When this small shaft turns 13°, a breaker closes. It carries the latch that holds the charged springs, and the plate that button and coil push.

Let x = 0 be the inward face of the inner partition. Two flanged bushes of 16 mm bore carry the shaft; their outer flange faces lie at x = −2 and 137. The shaft must not drift endways, and it has to come out for service.

The latch, 8 mm wide and bored 16 mm, sits at x = 32 with a 4 mm spring pin at 45° to the horizontal. The push plate covers x = 41 to 119. Its rear face stands vertical, 3 mm in front of the axis, and two M4 screws hold it at x = 50 and 110.

The latch bears about 240 N towards the axis; the coil gives up to 3.2 N m. 2,000 a year, indoors.

The loads are light: 240 N between bushes about 130 mm apart bends a 16 mm shaft by only some 15 MPa. What counts is free turning and a plate that can't slip.

The journals are 15.96 mm, ground, in bushes of 16. Outside each flange I cut a groove of 12 mm diameter for a retaining clip, 0.2 mm clear of the flange. The clips stop end drift and come off for service. The shaft is 147 mm long, which leaves a short land beyond each groove.

For the plate I mill a flat from x = 40 to 120, 3 mm in front of the axis. It is nearly 15 mm wide, so the plate bears on it and the two M4 screws only clamp. The flat starts beyond the latch, which keeps a full round seat with its 4 mm cross hole.

C45 bright bar suits the journals. The shaft is grooved on the lathe, ground, milled, drilled, tapped and blackened.

The part in FreeCAD (millimetres):

```python
"""Closing shaft. The inner partition's inward face, the brief's x = 0, lies at x = 50 here; y points to the rear."""

import FreeCAD as App
import Part
from FreeCAD import Vector
from math import cos, radians, sin

PX = Vector(1, 0, 0)

PARTITION_T = 5
INNER_X, OUTER_X = 50, 180  # partitions' inward faces
OUTER_FACE = OUTER_X + PARTITION_T
LATCH_SHAFT_D = 16
PIN_PLAY = 0.04
CLOSE_LATCH_X = 82
PADDLE_FACE = 6
PADDLE_T = 3
PADDLE_FLAT = (90, 170)
PADDLE_SCREW_XS = (100, 160)


def block(x0, x1, y0, y1, z0, z1):
    return Part.makeBox(x1 - x0, y1 - y0, z1 - z0, Vector(x0, y0, z0))


def turned(points):
    """An outline in (radius, x), revolved about the x axis."""
    corners = [Vector(x, -r, 0) for r, x in points]
    face = Part.Face(Part.makePolygon(corners + corners[:1]))
    return face.revolve(Vector(0, 0, 0), PX, 360)


def stepped(start, *steps, edge=0.5):
    """Outline of a shaft from x = start through steps (diameter, to x), chamfered at both ends."""
    points, x = [], start
    for d, end in steps:
        points, x = points + [(d / 2, x), (d / 2, end)], end
    first, last = points[0][0], points[-1][0]
    points = [(first - edge, start), (first, start + edge), *points[1:-1], (last, x - edge), (last - edge, x)]
    return [(0, start), *points, (0, x)]


def radial(angle):
    return Vector(0, cos(radians(angle)), sin(radians(angle)))


def cross_hole(d, angle, x=0, reach=40):
    way = radial(angle)
    return Part.makeCylinder(d / 2, 2 * reach, Vector(x, 0, 0) - way * reach, way)


LATCH_PIN_ANGLE = 225
LATCH_JOURNAL = LATCH_SHAFT_D - PIN_PLAY
CLIP_SEAT, CLIP_GROOVE = 2.2, 1.35
CLOSING_SHAFT = stepped(INNER_X - 6, (LATCH_JOURNAL, INNER_X - CLIP_SEAT - CLIP_GROOVE), (12, INNER_X - CLIP_SEAT), (LATCH_JOURNAL, OUTER_FACE + CLIP_SEAT),
                        (12, OUTER_FACE + CLIP_SEAT + CLIP_GROOVE), (LATCH_JOURNAL, OUTER_FACE + 6))

shaft = turned(CLOSING_SHAFT)
shaft = shaft.cut(cross_hole(4, LATCH_PIN_ANGLE, CLOSE_LATCH_X))
shaft = shaft.cut(block(*PADDLE_FLAT, -LATCH_SHAFT_D, PADDLE_T - PADDLE_FACE, -LATCH_SHAFT_D, LATCH_SHAFT_D))
for x in PADDLE_SCREW_XS:
    shaft = shaft.cut(cross_hole(4, 180, x))  # tapped M4

result = shaft
Part.show(result)
```
